Between a robot vacuum's rubber tyre and the steel bush on its drive shaft there has to be a wheel body, 8,000 a year, that bears 320 N at the tyre and 6 N m. Taking z outward from the wheel's inner face, the tyre has a 112 mm bore and is 26.5 wide; the bush is 15.4 across from z 4.6 to 18, with a collar 19 across and ten flutes from z 10.1 to 15.5, and an 18 mm washer clamps it at z 18. A fixed bearing housing, 35 across, reaches into the wheel up to z 7.1, hair must find it hard to get there, and a snap cap 23 across hides the screw, with two opposite barbs, 5 wide, that catch outward at z 20.5.

The bush's fluted collar asks to be gripped all round, so the hub is moulded in PA6-GF30 round it. Nylon lies 2 mm under the collar and 2.5 over it, and the washer also laps the plastic, so the hub can't creep off. At 6 N m each of ten flutes passes 6/0.0091/10 = 66 N at the middle of its depth.

The disc sits at the outer side of the rim. That leaves the inside free for the bearing housing, and the rim overhangs its end by 7 mm, which gives hair a longer way to it. Disc and rim are 3 mm thick. Eight radial ribs stiffen them. Where they meet the disc they are about 2 mm thick, 0.7 of its 3 mm; glass-filled nylon wants about half, so as drawn sink marks will show on the visible face. Before the mould is cut, the ribs must come down from 1.8 to 1.2 mm at z 9, which makes them about 1.5 at the disc. They start at z 9, 1.9 clear of the housing.

The cap's barbs catch in two windows that are formed from the inner side, so the mould opens straight along the axis without slides. The rim narrows by 0.3 mm in radius for draft.

The part in FreeCAD (millimetres):

```python
"""Wheel hub."""

import math
import FreeCAD as App
import Part
from FreeCAD import Vector

WALL = 3
RIM_R = 56
HUB_SEAT = (4.6, 18)
INSERT_D, INSERT_COLLAR_D, INSERT_COLLAR, INSERT_FLUTES = 15.4, 19, (10.1, 15.5), 10
HUB_CAP = (11.6, HUB_SEAT[1], 20.5, 25, 22.5)
ORIGIN, Z_AXIS = Vector(0, 0, 0), Vector(0, 0, 1)


def oblong(z, u0, u1, v0, v1):
    return Part.makePolygon([Vector(u0, v0, z), Vector(u1, v0, z), Vector(u1, v1, z), Vector(u0, v1, z), Vector(u0, v0, z)])


def flared_block(z, height, u0, u1, v0, v1, angle):
    """A block on an oblong at z whose walls lean outwards by angle; a negative height goes down."""
    grow = abs(height) * math.tan(math.radians(angle))
    start = oblong(z, u0, u1, v0, v1)
    end = oblong(z + height, u0 - grow, u1 + grow, v0 - grow, v1 + grow)
    return Part.makeLoft([start, end], True, True)


def spin(points):
    """Revolves (radius, height) points about the Z axis."""
    corners = [Vector(r, 0, z) for r, z in points]
    return Part.Face(Part.makePolygon(corners + corners[:1])).revolve(ORIGIN, Z_AXIS, 360)


def cap_windows(recess, low):
    """Two windows in a recess's wall, moulded from below, whose upper edges hold a cap's barbs."""
    r, _, ledge, _, turn = recess
    window = flared_block(ledge, low - ledge, r - 0.7, r + 3.2, -2.8, 2.8, 3)
    return [window.rotated(ORIGIN, Z_AXIS, angle) for angle in (turn, turn + 180)]


def hub_face(drop=0):
    return [(HUB_CAP[0] + 0.1, 25 - drop), (15, 25 - drop), (18, 23.5 - drop), (30, 23.5 - drop), (42, 27.5 - drop), (50, 27.5 - drop)]


def hub_middle():
    return [(0, 0), (0, 17), (12.9, 17), (13.1, 23.5), *hub_face(1.5)[1:], (54.3, 25.2), (54.5, 0)]


def insert_body():
    low, high = INSERT_COLLAR
    collar = Part.makeCylinder(INSERT_COLLAR_D / 2, high - low, Vector(0, 0, low))
    flute = Part.makeCylinder(1.5, high - low + 2, Vector(INSERT_COLLAR_D / 2 + 0.7, 0, low - 1))
    collar = collar.cut([flute.rotated(ORIGIN, Z_AXIS, k * 360 / INSERT_FLUTES) for k in range(INSERT_FLUTES)])
    collar = collar.rotated(ORIGIN, Z_AXIS, HUB_CAP[4])
    body = Part.makeCylinder(INSERT_D / 2, HUB_SEAT[1] - HUB_SEAT[0], Vector(0, 0, HUB_SEAT[0]))
    return body.fuse(collar).removeSplitter()


def make_wheel_hub():
    rib = flared_block(9, 17, 31 - 47 / 2, 31 + 47 / 2, -0.9, 0.9, 0.6)
    middle = spin(hub_middle())
    webs = [rib.rotated(ORIGIN, Z_AXIS, k * 45).common(middle) for k in range(8)]

    shell = spin([(0, HUB_SEAT[1]), HUB_CAP[:2], *hub_face(), (RIM_R - 0.3, 26.5), (RIM_R, 0), (RIM_R - WALL, 0), (RIM_R - WALL - 0.3, 24), *hub_face(WALL)[:0:-1],
                  (14.3, 22), (14.1, HUB_SEAT[1] - WALL), (0, HUB_SEAT[1] - WALL)])

    # The boss round the insert, with its seam at a cap window
    boss_low, boss_high = HUB_SEAT[0] + 3.5, HUB_SEAT[1] - WALL
    boss = Part.makeCone(11.2, 11.3, boss_high - boss_low, Vector(0, 0, boss_low))
    boss = boss.rotated(ORIGIN, Z_AXIS, HUB_CAP[4])

    part = shell.fuse(boss).removeSplitter()
    part = part.fuse(webs).removeSplitter()
    part = part.cut(cap_windows(HUB_CAP, HUB_SEAT[0]))
    return part.cut(insert_body()).removeSplitter()


result = make_wheel_hub()
Part.show(result)
```
